In a small desktop robot arm, this piece carries the base servo and the supports under the turntable. Measured from the turning axis, four M3 posts stand at x and y = ±25 mm. The servo comes from below: its 22.8 × 12.2 mm case runs from x = -6.1 to 16.7, and its ears, with M2 holes at x = -8.6 and 19.2, bear on the underside. Four upright rests, each 3 mm thick with a tab 8 mm wide and 3 mm long, stand on the diagonals with their middles 28.5 mm from the axis. Two servo leads with plugs of 7.8 × 2.54 mm come down through holes in the turntable and must pass; in mid-travel these holes stand at y = ±13.5, and they turn 90° either way. The servo stalls at 0.18 N m, and one rest may press with 3 N. Indoor classroom use; 3,000 a year.

Everything here is a hole in a flat plate, so I laser-cut it from 3 mm plywood, which also matches the length of the rests' tabs. A 60 mm square leaves 3.4 mm of wood outside the post holes. The servo window is 23.1 × 12.5 mm, 0.15 mm clear on each side, and stall puts 0.18 / 0.0278 = 6.5 N on each ear screw.

The lead holes are 12 mm across, and the plug's diagonal is 8.2. At y = ±13.5, right under the turntable's holes in mid-travel, they would leave only 1.25 mm of wood beside the window. I move them out to y = ±16.5, which leaves 4.25 mm, and the leads slant across.

The slots for the rests are 8.25 × 3.25 mm, set square to the diagonals, with 3.6 mm of wood between each slot and its post hole.

CAD program (build123d, mm):

```python
"""Deck."""

from build123d import *

PLY = 3
M3_HOLE = 3.2
M2_HOLE = 2.2
TAB_PLAY = 0.25
SERVO_L = 22.8
SERVO_PITCH = 27.8
SERVO_NOSE = 6.1  # from the output's axis to the end where the lead leaves
SERVO_MID = SERVO_NOSE - SERVO_L / 2
SERVO_WINDOW = (23.1, 12.5)
EAR_HOLES = [(SERVO_MID + s * SERVO_PITCH / 2, 0) for s in (-1, 1)]
BASE_CORNER = 3
DECK_W, DECK_PITCH = 60, 50
DECK_POSTS = [(x * DECK_PITCH / 2, y * DECK_PITCH / 2) for x in (-1, 1) for y in (-1, 1)]
DECK_WAY_D, DECK_WAY_Y = 12, 16.5
REST_RADIUS = 28.5
REST_TAB = 8


def servo_seat():
    """Window and ear holes of a micro servo."""
    with BuildSketch() as seat:
        with Locations((SERVO_MID, 0)):
            Rectangle(*SERVO_WINDOW)
        with Locations(*EAR_HOLES):
            Circle(M2_HOLE / 2)
    return seat.sketch


with BuildPart() as deck:
    with BuildSketch():
        RectangleRounded(DECK_W, DECK_W, BASE_CORNER)
        add(servo_seat(), rotation=180, mode=Mode.SUBTRACT)
        with Locations(*DECK_POSTS):
            Circle(M3_HOLE / 2, mode=Mode.SUBTRACT)
        with GridLocations(0, 2 * DECK_WAY_Y, 1, 2):
            Circle(DECK_WAY_D / 2, mode=Mode.SUBTRACT)
        with PolarLocations(REST_RADIUS, 4, start_angle=45):
            Rectangle(PLY + TAB_PLAY, REST_TAB + TAB_PLAY, mode=Mode.SUBTRACT)
    extrude(amount=PLY)

result = deck.part
```
